Three syringe pumps are built on one plate, which goes into the tower as a unit. Two plates per machine, 240 a year.

Datum: the plate's rear face, on the middle pump, at the bank's zero height. Pumps stand at x −45, 0 and 45.

- Valves: Ø26 heads pass through at z 131; bodies bear on the rear face, M3 at x ±15 from each pump, z 144.
- Two shelves behind: M3 in their edges at x ±22.5 and ±54, z 17 and 81.
- Ø8 plunger pins pass through and travel from z 34 to 64, plus 1 mm at each end.
- The tower's panel behind: M3 at x ±50, z 2 and 157, round an opening 133 wide from z 6.5 to 150.5.

Each syringe hangs 15 mm in front and pushes its valve up with 150 N. Acid may drip here. Room: x ±68, z −3.5 to 176.

The plate closes the force loop of each pump: the syringe pushes on the valve, and the shelves hold the drive against it. So it is a stiff flat part, 4 mm 6061-T6, laser-cut, countersunk and coated against drips.

At 132 × 166 mm it laps the panel above and below the opening, where four screws hold it. All 18 screw holes are for countersunk M3 screws from the front, so nothing stands out beside the syringes and the front wipes clean.

The valve holes are 26.4 mm. They make the weakest section: beside an outer valve 17 mm of plate is left. There 150 N at 13 mm from the plate's middle gives 1.95 N m, and 43 MPa, well below the alloy's yield.

The pins run in slots 9 mm wide. These leave 0.5 mm at each side and 1 mm beyond the pins' extreme positions, so a pin never strikes the plate.

The model, in CadQuery:

```python
"""Pump plate."""

import cadquery as cq

CLEAR = {2.5: 2.9, 3: 3.4, 4: 4.5, 5: 5.5, 6: 6.6}
SUNK_HEAD = 2.24  # ISO 10642 head, in diameters
PUMP_PITCH = 45
PUMPS = [k * PUMP_PITCH for k in (-1, 0, 1)]
BANK_W, BANK_T, BANK_SPAN = 132, 4, (-3, 163)
VALVE_Z = 131
VALVE_D = 26
PIN_Z = 34
PUMP_STROKE = 30
SHELF_Z = (13, 77)
SHELF_T = 8
SHELF_SCREWS, BANK_SCREWS = (-54, -22.5, 22.5, 54), [(x, z) for z in (2, 157) for x in (-50, 50)]
VALVE_SCREWS = [(dx, VALVE_Z + 13) for dx in (-15, 15)]
PIN_D = 8

screws = (
    BANK_SCREWS
    + [(x, z + SHELF_T / 2) for z in SHELF_Z for x in SHELF_SCREWS]
    + [(x + dx, z) for x in PUMPS for dx, z in VALVE_SCREWS]
)

result = (
    cq.Workplane("XZ", origin=(0, 0, sum(BANK_SPAN) / 2))
    .rect(BANK_W, BANK_SPAN[1] - BANK_SPAN[0])
    .extrude(BANK_T)
    .edges("|Y")
    .fillet(2)
    .faces("<Y")
    .workplane(origin=(0, 0, 0))
    .pushPoints([(x, PIN_Z + PUMP_STROKE / 2) for x in PUMPS])
    .slot2D(PUMP_STROKE + 3 + PIN_D + 1, PIN_D + 1, 90)
    .cutThruAll()
    .faces("<Y")
    .workplane(origin=(0, 0, 0))
    .pushPoints([(x, VALVE_Z) for x in PUMPS])
    .hole(VALVE_D + 0.4)
    .faces("<Y")
    .workplane(origin=(0, 0, 0))
    .pushPoints(screws)
    .cskHole(CLEAR[3], SUNK_HEAD * 3, 90)
)
```
